This is the canopy of an outdoor quadcopter; it covers the electronics and is seen first. Datum: the joint with the lower shell, z = 0, at craft centre, y toward the tail, mm.

The lower shell's rim is 51.6 from the centreline at y = 64, 32.5 at y = 6 and 46 at y = -58; tail at 87.5, nose at -107.5. Steel posts at (±34, ±77) end at z = 4, 7 across flats, tapped M3; round caps, 12.5 across, clamp the canopy on them. A plate under the posts' heads fills z = 0 to 1.5 and reaches 5.6 from each post's axis.

A flush lid, 1.3 thick, spans y 9 to 81.6 and up to 53.8 across. Its latch, 11.6 wide, hooks under an edge at y = 5.4, z = 20.9, and a fingertip must reach it. At the tail its two tongues, 7 wide at x = ±8, reach under the canopy to y = 82.5. Equipment under the lid rises to z = 21.2.

Blade tips sweep 55 around (±86, ±90.5) at z = 22.9; keep 5 clear. Leave the tail open for the battery plug, 34 wide, up to z = 10.8. The craft, 5.4 N, may be lifted by the canopy. Strong sun. 10,000 a year.

ASA keeps its colour and toughness in the sun, and injection moulding gives the gloss, the wells and the lid's seat in one piece. The wall is 1.3 mm with 1° of draft, and the mould opens straight up and down.

The crown rises to 25.2 mm over the equipment and falls to about 17 mm where the blade tips pass, which leaves about 6 mm. At each post a well of 13.1 mm goes down to a floor 1.3 mm thick that lies right on the post's head. The cap's clamping force therefore squeezes the floor and doesn't bend the canopy.

The lid rests on a ledge 3.2 mm wide, sunk 1.4 mm below the skin: lid thickness plus 0.1 mm of play. Ahead of the lid a D-shaped recess 10 mm wide takes the fingertip, and its floor's edge is what the latch hooks under. Inside corners at the wells have a radius of half the wall.

The model, in CadQuery:

```python
"""Upper shell."""

import math
import cadquery as cq

PIVOT_X, PIVOT_Y = 34, 77
CORNERS = {"front left": (1, -1), "front right": (-1, -1), "rear left": (1, 1), "rear right": (-1, 1)}
PLATE_T = 1.5
WALL, DRAFT = 1.3, 1
SLOPE = math.tan(math.radians(DRAFT))
INSIDE_R, SHUT_OFF = WALL / 2, 3  # inside corners, and the lean of edges at which the mould's steel shuts on steel
SHUT_SLOPE = math.tan(math.radians(SHUT_OFF))
TAIL_Y = 87.5
RIM = [(38.8, TAIL_Y), (51.6, 64), (44, 51.5), (39.5, 42), (36.2, 31), (33.6, 19), (32.5, 6), (33, -6), (34.9, -18), (37.8, -31), (41.4, -43),
       (46, -58), (38.6, -80.8), (28, -90.3), (0, -107.5)]
BRIM_H, BRIM_W, BRIM_RISE = 6, 10, 1.7  # the ledge round the canopy
CANOPY_FOOT, CANOPY_LEAN, CANOPY_INSET, TAIL_BLEND = 4.6, 10, 0.7, 1.5
CANOPY = [(96, 57, 19.5, 0.24, 0), (84, 57, 22, 0.24, 0), (72, 54.5, 23.6, 0.26, 0), (60, 48.2, 24.5, 0.32, 0), (48, 41.4, 25, 0.42, 0),
          (36, 36.8, 25.2, 0.52, 0), (24, 33.7, 25.2, 0.58, 0), (12, 32, 25, 0.6, 0.01), (0, 31.7, 24.7, 0.6, 0.03), (-12, 32.3, 24.3, 0.58, 0.05),
          (-24, 33.7, 23.8, 0.56, 0.08), (-36, 36.2, 23.2, 0.55, 0.1), (-48, 39.7, 22.6, 0.54, 0.12), (-60, 39.9, 21.9, 0.53, 0.12),
          (-72, 36.4, 21, 0.52, 0.12), (-84, 33, 20, 0.52, 0.12), (-96, 30, 19, 0.52, 0.12), (-108, 28, 18, 0.52, 0.12)]
NOSE_FACET = [(0, -57.7, 22), (0, -102.6, 6.7), (28.5, -81.3, 7.3)]  # ridge top, ridge foot, cheek
CAP_D = 12.5
WELL_D = CAP_D + 0.6
GUTTER_AT = WELL_D / 2 - INSIDE_R  # a round gutter at the foot of a well's wall takes the vestige of the cap's gate
POST_TOP = 4  # above the parting
SEAT_H = POST_TOP + WALL
LOBE_R = 5.6  # the plates round a pivot
HATCH = [(0, 81.6), (12.7, 80.7), (21, 78.2), (25.3, 72.5), (26.9, 59), (26.3, 44), (23.2, 30), (16.7, 18), (10.4, 11.6), (6.2, 9)]
SEAM, LEDGE_W, LEDGE_PLAY = 0.2, 3.2, 0.1
TONGUE_X = 8
TONGUE_W = 7
TONGUE_FROM = 78
LATCH_W = 11.6
LATCH_T = 1.1
LATCH_GAP = 2.3
LATCH_Y = HATCH[-1][1] - LATCH_GAP - LATCH_T  # outer face of the free leg
DIMPLE_W, DIMPLE_L, DIMPLE_FLOOR = 10, 4.8, 22.2
BAY_RIM_HALF = 22
BAY_TOP = 10.8
BAY_TOP_HALF = 17.2
PIVOTS = [(sx * PIVOT_X, sy * PIVOT_Y) for sx, sy in CORNERS.values()]


def span(xs, ys, zs):
    """A box between these limits."""
    size = [abs(b - a) for a, b in (xs, ys, zs)]
    return cq.Workplane("XY").box(*size, centered=False).translate((min(xs), min(ys), min(zs)))


def pin(x, y, z0, z1, d):
    """An upright cone, d across at z0, that narrows toward z1 by its draft."""
    h = z1 - z0
    return cq.Workplane(obj=cq.Solid.makeCone(d / 2, d / 2 - h * SLOPE, h, cq.Vector(x, y, z0), cq.Vector(0, 0, 1)))


def inward(a, b):
    """The inward normal of a side of a half outline, which runs clockwise."""
    return cq.Vector(b[1] - a[1], a[0] - b[0], 0).normalized()


def body_outline(half, z, inset):
    """The body's plan at height z, its sides moved in by inset."""
    line = [(-half[0][0], half[0][1]), *half, (-half[-2][0], half[-2][1])]
    pts = []
    for a, b, c in zip(line, line[1:], line[2:]):
        m, n = inward(a, b), inward(b, c)
        turn = m.cross(n).z
        if turn < -0.1:  # a corner is mitred
            move = cq.Vector(n.y - m.y, m.x - n.x, 0) * (inset / turn)
        else:
            move = (m + n).normalized() * inset
        pts.append(cq.Vector(*b, z) + move)
    pts[-1] = cq.Vector(0, pts[-1].y, z)
    left = [cq.Vector(-p.x, p.y, z) for p in reversed(pts)]
    steps = [i / 10 for i in range(11)]
    corners = pts[11:] + left[1:4]
    return cq.Wire.assembleEdges([
        cq.Edge.makeLine(left[-1], pts[0]),
        cq.Edge.makeLine(pts[0], pts[1]),
        cq.Edge.makeSpline(pts[1:12], parameters=steps),
        *(cq.Edge.makeLine(p, q) for p, q in zip(corners, corners[1:])),
        cq.Edge.makeSpline(left[3:14], parameters=steps),
        cq.Edge.makeLine(left[-2], left[-1]),
    ])


def canopy_section(y, half, top, full, ridge, depth):
    """A section of the canopy, depth under its skin."""
    flank = cq.Edge.makeBezier([
        cq.Vector(0, y, top),
        cq.Vector(0.48 * half, y, top - 0.48 * half * ridge),
        cq.Vector(0.92 * half, y, CANOPY_FOOT + full * (top - CANOPY_FOOT)),
        cq.Vector(half, y, CANOPY_FOOT),
    ])
    steps = [k / 8 for k in range(9)]
    pts = [flank.positionAt(t) + flank.tangentAt(t).cross(cq.Vector(0, -depth, 0)) for t in steps]
    pts[0] = cq.Vector(0, y, top - depth)
    left = [cq.Vector(-p.x, y, p.z) for p in pts]
    return cq.Wire.assembleEdges([
        cq.Edge.makeSpline(left[::-1], parameters=steps),
        cq.Edge.makeSpline(pts, parameters=steps),
        cq.Edge.makeLine(pts[-1], left[-1]),
    ])


def crown(depth):
    """The canopy before its ends are cut, depth under its skin."""
    return cq.Workplane(obj=cq.Solid.makeLoft([canopy_section(*row, depth) for row in CANOPY]))


def upper_hull(depth):
    """Canopy and brim as one solid, depth under the skin, from the parting up."""
    lean = math.radians(CANOPY_LEAN)
    top, foot, cheek = (cq.Vector(*p) for p in NOSE_FACET)
    cuts = [(top, (foot - top).cross(cheek - top).normalized())]
    for a, b, inset in (((0, TAIL_Y), RIM[0], CANOPY_INSET), (*RIM[:2], CANOPY_INSET), (*RIM[-3:-1], 2), (*RIM[-2:], 2)):
        n = inward(a, b)
        cuts.append((cq.Vector(*a, BRIM_H) + n * inset, cq.Vector(0, 0, math.sin(lean)) - n * math.cos(lean)))
    levels = [(-depth, depth - depth * SLOPE), (BRIM_H - 0.85 * depth, depth + (BRIM_H - 0.85 * depth) * SLOPE), (BRIM_H + BRIM_RISE - depth, BRIM_W)]
    brim = cq.Workplane(obj=cq.Solid.makeLoft([body_outline(RIM, z, d) for z, d in levels], True))
    if depth:
        brim = brim.edges().filter(lambda e: abs(e.Center().z - levels[1][0]) < 0.1).fillet(INSIDE_R)

    hull = crown(depth)
    for at, out in cuts:
        at = at - out * depth
        for s in (1, -1) if abs(out.x) > 1e-6 else (1,):
            plane = cq.Plane((s * at.x, at.y, at.z), normal=(s * out.x, out.y, out.z))
            hull = hull.cut(cq.Workplane(plane).rect(600, 600).extrude(300))
    if not depth:
        hull = (
            hull.edges()
            .filter(lambda e: e.positionAt(0.5).y > RIM[1][1] and e.positionAt(0.5).z > BRIM_H)
            .fillet(TAIL_BLEND)
        )
    hull = hull.union(brim)
    if not depth:  # the canopy's foot, from shoulder to cheek
        hull = (
            hull.edges()
            .filter(lambda e: RIM[-3 - 1][1] < e.positionAt(0.5).y < RIM[1][1])
            .filter(lambda e: BRIM_H + 0.05 < e.positionAt(0.5).z < BRIM_H + BRIM_RISE)
            .filter(lambda e: abs(e.tangentAt(0.5).y) > 0.5)
            .fillet(INSIDE_R)
        )
    return hull


def hatch_column(grow, z0, z1):
    """The hatch's recess, grown all round, between these heights."""
    line = [(-HATCH[1][0], HATCH[1][1]), *HATCH, (2 * HATCH[-1][0] - HATCH[-2][0], 2 * HATCH[-1][1] - HATCH[-2][1])]
    pts = [cq.Vector(*b, 0) - (inward(a, b) + inward(b, c)).normalized() * grow for a, b, c in zip(line, line[1:], line[2:])]
    pts = [(-p.x, p.y) for p in pts[:0:-1]] + [(p.x, p.y) for p in pts]
    return cq.Workplane("XY", origin=(0, 0, z0)).spline(pts).close().extrude(z1 - z0)


def dimple_column(grow, z0, z1):
    """The D-shaped finger recess ahead of the latch."""
    a, b = DIMPLE_W / 2 + grow, DIMPLE_L - 0.8 + grow
    return (
        cq.Workplane("XY", origin=(0, LATCH_Y - SEAM - 0.8, z0))
        .moveTo(a, 2)
        .lineTo(-a, 2)
        .lineTo(-a, 0)
        .ellipseArc(a, b, 180, 360)
        .close()
        .extrude(z1 - z0)
    )


def cap_well(depth):
    """A corner cap's well with the gutter round its seat, depth under its skin."""
    r, seat, top = INSIDE_R + depth, SEAT_H - depth, 25
    inner, outer = (GUTTER_AT - math.sqrt(r * r - depth * depth), seat), (GUTTER_AT + r, SEAT_H)
    return (
        cq.Workplane("XZ")
        .moveTo(0, seat)
        .lineTo(*inner)
        .threePointArc((GUTTER_AT, SEAT_H - r), outer)
        .lineTo(outer[0] + (top - SEAT_H) * SLOPE, top)
        .lineTo(0, top)
        .close()
        .revolve(360, (0, 0, 0), (0, 1, 0))
    )


def latch_notch(z0, z1):
    """The canopy's opening for the latch, between these heights."""
    return span((-LATCH_W / 2 - SEAM, LATCH_W / 2 + SEAM), (LATCH_Y - SEAM, 14), (z0, z1))


recess = hatch_column(0, 10, 40).cut(crown(WALL + LEDGE_PLAY))
ledge = hatch_column(WALL, 10, 40).union(span((-21, 21), (76, 90), (10, 40)))
for x in (-TONGUE_X, TONGUE_X):
    ledge = ledge.cut(span((x - TONGUE_W / 2 - 0.3, x + TONGUE_W / 2 + 0.3), (TONGUE_FROM - 2, 95), (0, 50)))
ledge = ledge.cut(crown(2 * WALL + LEDGE_PLAY))

outer = upper_hull(0).cut(recess).cut(dimple_column(0, DIMPLE_FLOOR, 40))
for x, y in PIVOTS:
    outer = outer.cut(cap_well(0).translate((x, y, 0)))
    outer = outer.cut(cq.Workplane("XY", origin=(x, y, POST_TOP - 0.5)).circle(3.8 / 2).extrude(10 - (POST_TOP - 0.5)))

dimple_wall = dimple_column(WALL, DIMPLE_FLOOR - WALL, 40).intersect(
    span((-DIMPLE_W, DIMPLE_W), (-DIMPLE_W, LATCH_Y - SEAM), (0, 40))
)  # its wall ends at the notch
room = (
    upper_hull(WALL)
    .cut(ledge)  # the hatch lies on it
    .cut(dimple_wall)
    .union(hatch_column(-LEDGE_W, 10, 27))
    .union(latch_notch(10, 27))
)
for x, y in PIVOTS:
    room = room.cut(cap_well(WALL).translate((x, y, 0)))  # the well's wall and floor
    room = room.union(pin(x, y, -WALL, POST_TOP, 8.6))  # room for the post's head
    room = room.union(pin(x, y, -WALL, PLATE_T + 0.4, 2 * LOBE_R + 1.6))  # room for the upper plate

# finger room round the battery's plug
bay = (
    cq.Workplane("XY", origin=(0, TAIL_Y - 6, -WALL))
    .rect(2 * BAY_RIM_HALF, 8 + WALL * SHUT_SLOPE, centered=(True, False))
    .workplane(offset=BAY_TOP + WALL)
    .rect(2 * BAY_TOP_HALF, 8 - BAY_TOP * SHUT_SLOPE, centered=(True, False))
    .loft()
)
room = room.union(bay)

result = outer.cut(room)
```
